On the left flank of a small road robot, a guard has to screen the open space between the swivelling nose wheel and the chassis behind it, so that shoes and trailing cables stay out. It mounts on a flat vertical wall whose lower edge is 222 mm above the road, at two M5 threads 26 mm above that edge and 120.7 mm apart; measured from the rear thread, the chassis begins 50 mm behind, another panel covers the wall from 43 mm above its edge, and the nose wheel swings within 133 mm of a vertical axis that lies 34 mm ahead of the front thread and about 136 mm in from the wall. It should stay 75 mm clear of the road, take light kicks, rain and grit, and be made 200 times a year.

The wheel's sweep comes within about 3 mm of the wall's plane, but only at the height of its axle, 87.5 mm above the road, where the guard doesn't reach. With its slanted edge, even a guard that hung straight down would stay about 48 mm from the tyre. So the one bend of 7 degrees along the wall's lower edge isn't needed to clear the wheel; it leads the guard outward and adds up to 14 mm of room as it goes down.

It is 2 mm aluminium 5052, laser cut, bent once and powder coated. The upper panel, 164 × 40 mm, lies on the wall with two 5.5 mm holes and ends 3 mm below the panel above. The flared part hangs 112 mm deep near its rear end, where the open space is, and slants up to 12 mm at the front, where the wheel stays in view. Its lowest point is about 110 mm above the road.

Twelve triangular windows follow the slanted edge, pointing up and down by turns. Bars of 3 mm remain between them, and 7 mm to the edge. The laser cuts them in the same run as the outline.

The part in CadQuery (millimetres):

```python
"""Left skirt.

The part's origin lies on the wall's outer face, at its lower edge and 20.1 mm behind the rear thread; x points to the rear, y up and z out of the wall.
The constants and screw places are the whole robot's: origin on the road under the middle of the drive axle, z up, nose to -y, left to +x.
The tub is the box whose wall carries the skirt, the cradle is the chassis behind it, and the deck is the panel above it.
"""

from math import atan2, cos, degrees, radians
import cadquery as cq

BEND_R = {2: 2, 3: 4, 4: 5}  # inside radius for each sheet thickness
CLEAR = {3: 3.4, 4: 4.5, 5: 5.5, 6: 6.6, 8: 9}  # clearance holes
TUB_Z, TAPER = 222, 6
WALL_SCREW_Z = 248
LEG_TOP = 262
SHEET_T = 2
SKIRT_Y, SKIRT_L, SKIRT_DROP, SKIRT_FLARE = -305, 164, 114, 7

seats = [((y - SKIRT_Y) / cos(radians(TAPER)), WALL_SCREW_Z - TUB_Z) for y in (-325, -445)]


def lattice(plane, t, middle, count, pitch, base, height, slant=0):
    """A row of triangular windows that point up and down by turns."""
    windows = cq.Workplane(plane).center(middle.x, middle.y).transformed(rotate=(0, 0, slant))
    for k in range(count):
        way = (-1) ** k * height / 2
        x = (k - (count - 1) / 2) * pitch
        windows = windows.polyline([(x - base / 2, -way), (x + base / 2, -way), (x, way)]).close()
    return windows.extrude(t).edges("|Z").fillet(1)


toe, heel = (SKIRT_L, 12), (14, SKIRT_DROP)
slant = cq.Vector(*heel) - cq.Vector(*toe)
middle = (cq.Vector(*heel) + cq.Vector(*toe)) * 0.5 + cq.Vector(-slant.y, slant.x).normalized() * 13

leg = (
    cq.Workplane("XY")
    .polyline([(0, 0), (0, LEG_TOP - TUB_Z), (-SKIRT_L, LEG_TOP - TUB_Z), (-SKIRT_L, 0)])
    .close()
    .pushPoints(seats)
    .circle(CLEAR[5] / 2)
    .extrude(SHEET_T)
    .edges("|Z and >Y")
    .fillet(4)
)

lift = SHEET_T + BEND_R[SHEET_T]
bend = (
    cq.Workplane("XZ")
    .polyline([(0, 0), (-SKIRT_L, 0), (-SKIRT_L, SHEET_T), (0, SHEET_T)])
    .close()
    .revolve(SKIRT_FLARE, (0, lift), (-1, lift))
)

# The flared panel is drawn flat, with x to the front and y down, and then turned about the bend's axis.
flat = cq.Plane(origin=(0, 0, 0), xDir=(-1, 0, 0), normal=(0, 0, 1))
flare = (
    cq.Workplane(flat)
    .polyline([(0, 0), (SKIRT_L, 0), toe, heel, (0, SKIRT_DROP - 22)])
    .close()
    .extrude(SHEET_T)
    .edges("|Z and (not >Y)")
    .fillet(4)
    .cut(lattice(flat, SHEET_T, middle + slant * 0.04, 12, 11, 15, 12, degrees(atan2(-slant.y, -slant.x))))
    .rotate((0, 0, lift), (-1, 0, lift), SKIRT_FLARE)
)

result = leg.union(bend).union(flare)
```
